- Fixed post between a yacht's pole and the turning head of a small wind generator. It carries the head, the slip rings and their leads.
- Heights are in mm on the pole's axis, from the yaw bearing's lower face.
- Bearing 6007 (35 × 62 × 14): 0 to +14. The head's neck, bored 62, ends at −6; its circlip, 54 inside, reaches down to −2.
- Slip ring unit: plug 24.9 across and 14 long, collar resting at +37, M4 set screw at +30.
- Three 4 mm leads run down to an M20 × 1.5 gland, seated at −17.
- Rubber insert round the 48.3 pole: 58 outside, from −17 to −81.
- A loose cap closes the clamp with four M5 screws, 35.5 either side of the axis, at −38 and −70.
- Load: 250 N sideways at +79, and a head under 6.8 kg.
- Salt spray. 2,000 a year.

The post has to hold a bearing, pass three leads and grip a pole, so one casting does all three. It is gravity die cast in A356, with the journal and slip ring seat turned in one chucking so that the rings run true to the bearing.

- The journal is 34.98 mm and slides into the bearing by hand. A 42 mm shoulder carries the inner ring from below, and a circlip groove above it takes lifting.
- At the shoulder, 250 N × 79 mm on a 34.98/18.5 mm tube gives 5 MPa.
- The 18.5 mm bore is also the core size of M20 × 1.5, so the gland's thread is cut straight into it.
- A 60 mm dam rises 2.5 mm into the neck and leaves 1 mm all round, which hinders spray on its way to the bearing.
- Below a 10 mm roof, the clamp's half shell is 7 mm thick. It stops 1 mm short of the axis, so that the screws squeeze rubber before metal meets.
- The tapped ears are closed at the back.

The part in FreeCAD (millimetres):

```python
"""Yaw shaft. The hollow journal and the fixed half of the pole clamp; the cap closes it from +X.

Sizes that end in _Z, and the clamp screws' heights, count from the rotor shaft's axis, 79 above the brief's datum.
The solid's origin is on the pole's axis at the clamp's top face, 7 below that datum.
"""

import math
import FreeCAD as App
import Part
from FreeCAD import Vector

LEAD_IN = 0.5
EDGE = 0.3
NECK_D = 72
YAW_CLIP = (33, 40.8, 1.5, 1.6)  # DIN 471 35
YAW_D = 35
YAW_BEARING_W = 14
YAW_BEARING_Z = -79
YAW_SHOULDER_D = 42
DAM_D = 60
DAM_Z = -82.5
YAW_PLAY = 0.02
YAW_CLIP_Z = YAW_BEARING_Z + YAW_BEARING_W
YAW_TOP_Z = -42
YAW_TOP_D = 33
YAW_BORE = 18.5
SET_SCREW_Z = -49
CLAMP_Z, CLAMP_H, CLAMP_ROOF, CLAMP_BORE, CLAMP_GAP = -86, 74, 10, 58, 2
ROOF_Z = CLAMP_Z - CLAMP_ROOF
CLAMP_SCREWS = [(y, z) for z in (-117, -149) for y in (-35.5, 35.5)]
EAR_D = 12
EAR_END = 18
EAR_SEAT = 10.5
EAR_DOME = 5
EAR_BLEND = 1.5
DIE_DRAFT = 2
EAR_TAP, EAR_DRILL = 11, 13.5
GLAND_D = 20
GLAND_TAP = 13
RING_BORE = 25
SLEEVE_PLUG = 14
M4 = 4
M5 = 5
M5_CORE = 4.2


def half_section(corners, zero=0):
    """Radius and height of what is revolved about Z; zero is the height of the piece's origin."""
    points = [Vector(r, 0, z - zero) for r, z in corners]
    return Part.Face(Part.makePolygon(points + points[:1]))


def tube(outer, inner, length):
    return Part.makeCylinder(outer / 2, length).cut(Part.makeCylinder(inner / 2, length))


def lean(length, angle):
    return length * math.tan(math.radians(angle))


def clamp_holes(diameter, depth):
    return [Part.makeCylinder(diameter / 2, depth, Vector(0, y, z - CLAMP_Z), Vector(-1, 0, 0))
            for y, z in CLAMP_SCREWS]


def clamp_sleeve():
    """Both halves of the clamp before they are split; the ears are domed over their tapped holes."""
    length = EAR_SEAT + LEAD_IN
    # The dome runs tangent from the flat end into the drafted side
    flat = EAR_D / 2 - lean(EAR_END, DIE_DRAFT) - EAR_DOME / math.tan(math.radians(45 + DIE_DRAFT / 2))
    centre = Vector(EAR_DOME - EAR_END, flat, 0)
    start, middle, end = [
        centre + Vector(math.cos(math.radians(a)), math.sin(math.radians(a)), 0) * EAR_DOME
        for a in (180, 135 + DIE_DRAFT / 2, 90 + DIE_DRAFT)]
    sides = Part.makePolygon([
        end, Vector(0, EAR_D / 2, 0), Vector(length, EAR_D / 2 - lean(length, DIE_DRAFT), 0),
        Vector(length, 0, 0), Vector(-EAR_END, 0, 0), start])
    profile = Part.Wire([Part.Arc(start, middle, end).toShape()] + sides.Edges)
    ear = Part.Face(profile).revolve(Vector(0, 0, 0), Vector(1, 0, 0), 360)

    ears = []
    for y, z in CLAMP_SCREWS:
        turn = App.Rotation(Vector(1, 0, 0), 180 if y > 0 else 0)
        ears.append(ear.transformed(App.Placement(Vector(0, y, z - CLAMP_Z), turn).toMatrix()))
    sleeve = Part.makeCylinder(NECK_D / 2, CLAMP_H, Vector(0, 0, -CLAMP_H)).fuse(ears)

    # Where the ears meet the outside of the sleeve
    seams = [e for e in sleeve.Edges
             if abs(e.CenterOfMass.y) > 1
             and all(abs(math.hypot(p.x, p.y) - NECK_D / 2) < 1e-3 for p in e.discretize(5))]
    sleeve = sleeve.makeFillet(EAR_BLEND, seams)
    return sleeve.cut(Part.makeCylinder(CLAMP_BORE / 2, CLAMP_H - CLAMP_ROOF, Vector(0, 0, -CLAMP_H)))


def yaw_journal():
    """The turned outside from the top down: nose, lead-in, journal, shoulder, and the dam that keeps spray from the bearing."""
    journal, lead_z = (YAW_D - YAW_PLAY) / 2, YAW_CLIP_Z + YAW_CLIP[3] + 3
    return [(YAW_TOP_D / 2 - EDGE, YAW_TOP_Z), (YAW_TOP_D / 2, YAW_TOP_Z - EDGE), (YAW_TOP_D / 2, lead_z + 3), (journal, lead_z),
            (journal, YAW_BEARING_Z), (YAW_SHOULDER_D / 2, YAW_BEARING_Z), (YAW_SHOULDER_D / 2, DAM_Z), (DAM_D / 2, DAM_Z),
            (DAM_D / 2, CLAMP_Z)]


def yaw_socket():
    """The seat of the slip ring unit."""
    floor_z = YAW_TOP_Z - SLEEVE_PLUG - 1
    return [(RING_BORE / 2 + LEAD_IN, YAW_TOP_Z), (RING_BORE / 2, YAW_TOP_Z - LEAD_IN), (RING_BORE / 2, floor_z), (YAW_BORE / 2, floor_z)]


tap_z = ROOF_Z + GLAND_TAP
journal = half_section([(0, YAW_TOP_Z), *yaw_journal(), (0, CLAMP_Z)], CLAMP_Z)
passage = half_section([
    (0, ROOF_Z), (GLAND_D / 2, ROOF_Z), (GLAND_D / 2, tap_z), (YAW_BORE / 2, tap_z),
    *reversed(yaw_socket()), (0, YAW_TOP_Z)], CLAMP_Z)
part = clamp_sleeve().fuse(journal.revolve(Vector(0, 0, 0), Vector(0, 0, 1), 360))
part = part.cut(passage.revolve(Vector(0, 0, 0), Vector(0, 0, 1), 360))
part = part.cut(tube(YAW_SHOULDER_D, YAW_CLIP[0], YAW_CLIP[3]).translated(Vector(0, 0, YAW_CLIP_Z - CLAMP_Z)))
part = part.makeChamfer(LEAD_IN, [e for e in part.Edges if abs(e.BoundBox.ZMax + CLAMP_H) < 0.01])
part = part.cut(Part.makeBox(NECK_D, 2 * NECK_D, CLAMP_H, Vector(-CLAMP_GAP / 2, -NECK_D, -CLAMP_ROOF - CLAMP_H)))
part = part.cut(clamp_holes(M5, EAR_TAP))
part = part.cut(clamp_holes(M5_CORE, EAR_DRILL))
# M4 set screw for the slip ring unit
part = part.cut(Part.makeCylinder(M4 / 2, YAW_D, Vector(0, 0, SET_SCREW_Z - CLAMP_Z), Vector(1, 0, 0)))

result = part
Part.show(result)
```
